This block closes the back of a free-flooding submersible and must lift at least 14 kg in sea water at 600 bar; two are needed a year. Measured from the aft seam, the centreline and the top of the frame rails, its room runs from x 0 to 590, and its skin must continue the neighbours' section: 352 wide, upright for 34, then a half circle of radius 176. It stands on rails centred at y ±140 with M8 threads at x 160 and 400, and must clear a lifting beam (80 × 300, 40 high with its screws, at x 50), the beam's post (60 thick at the foot, 46 at z 110, 40 from z 195 up through the skin), and a box lid (122 × 248, 6 high, at x 500) whose bleed plug at x 520 must be reached from above, while trapped air escapes.

Lift at 600 bar calls for epoxy syntactic foam. At 0.55 g/cm³ the block's 33 litres lift about 16 kg. It is sawn from stock and milled, then painted.

It is 588 long, 1 short of each seam. The underside has a room of 86 × 326, 44 deep, for the lifting beam, and a shallow one of 130 × 256, 8 deep, for the lid. The post's hole steps from 64 to 50 to 44, which follows its taper and keeps foam that a plain 64 hole would lose.

Over the rails the skin leans 53°. A plain bolt well there would leave a feather edge, so each head sits in an open scallop, 129 above the rail. The bolt holes are 13 for M8, because foam shrinks under pressure.

Three holes of 24 let air out. The one on the centreline stands over the bleed plug.

The part in OpenSCAD (millimetres):

```openscad
/* Aft back. The solid's origin is on the centreline at its aft face, 1 ahead of the aft seam, and 160 below the top of the rails.
The constants have the same y and z, but their x is 900 at the aft seam. */

$fn = 96;

CROWN_Z = 370;
CREASE_Y = 176;
CREASE_Z = 160;  // where the lobes meet
SEAM = 1;  // every block ends so far short of its seam
TAIL_X = 900;
TOP_SEAMS = [TAIL_X, 1490];
POST_X = 950;
VENT_X = 1420;  // air vents in the back
VENT_D = 24;
SIDE_VENTS = [1300, 105];
POST_D = 40;
POST_ROOT = [[60, 210], [46, 270], [POST_D, 355]];  // diameter and z, as the post thickens toward its yoke inside the foam
RAIL_Y = [130, 150];
RAIL_MID = (RAIL_Y[0] + RAIL_Y[1]) / 2;
BOLT_WELL = 24;
BOLT_HOLE = 13;
YOKE = [80, 300, 30];
YOKE_ROOM = 44;
BOX = [120, 260, 40];
BOX_X = 1400;
TOP_BOLTS = [1060, 1300];
RUN = 700;
eps = 0.1;

spring = CROWN_Z - CREASE_Y;

// The bolt's head lies in a scallop on the steep skin, which leaves no feather edge.
scallop_y = RAIL_MID + 0.35 * BOLT_WELL;
bolt_grip = round(spring + sqrt(pow(CREASE_Y, 2) - pow(scallop_y, 2)) - CREASE_Z);

// Half a circle on two upright sides.
module back_section() {
    polygon([
        [-CREASE_Y, CREASE_Z],
        [CREASE_Y, CREASE_Z],
        for (a = [0:180]) [CREASE_Y * cos(a), spring + CREASE_Y * sin(a)]
    ]);
}

module back_blank(start, end) {
    translate([start + SEAM, 0, 0])
        rotate([90, 0, 90])
            linear_extrude(end - start - 2 * SEAM)
                back_section();
}

// A rounded pocket that opens downward from its roof at z.
module pocket(x, z, length, width, r) {
    translate([x, 0, z - RUN])
        linear_extrude(RUN)
            offset(r)
                square([length - 2 * r, width - 2 * r], center = true);
}

module post_room(x) {
    pocket(x, CREASE_Z + YOKE_ROOM, YOKE[0] + 6, YOKE[1] + 26, 12);
    translate([x, 0, CREASE_Z + YOKE_ROOM - 1])
        cylinder(h = RUN, d = POST_D + 4);
    for (i = [0:len(POST_ROOT) - 2])
        translate([x, 0, POST_ROOT[i + 1][1] + 2 - RUN])
            cylinder(h = RUN, d = POST_ROOT[i][0] + 4);
}

module vents() {
    for (at = [[VENT_X, 0], SIDE_VENTS, [SIDE_VENTS[0], -SIDE_VENTS[1]]])
        translate([at[0], at[1], CREASE_Z - eps])
            cylinder(h = RUN, d = VENT_D);
}

// Bolts that hold the block to both rails.
module rail_bolts() {
    for (x = TOP_BOLTS, side = [1, -1])
        translate([x, side * RAIL_MID, CREASE_Z]) {
            translate([0, 0, -eps])
                cylinder(h = bolt_grip + 1 + eps, d = BOLT_HOLE);
            translate([0, 0, bolt_grip])
                cylinder(h = RUN, d = BOLT_WELL);
        }
}

module aft_back() {
    difference() {
        back_blank(TOP_SEAMS[0], TOP_SEAMS[1]);
        post_room(POST_X);
        vents();
        // room for the box's lid
        pocket(BOX_X, CREASE_Z + 8, BOX[0] + 10, BOX[1] - 4, 11);
        rail_bolts();
    }
}

translate([-(TOP_SEAMS[0] + SEAM), 0, 0])
    aft_back();
```
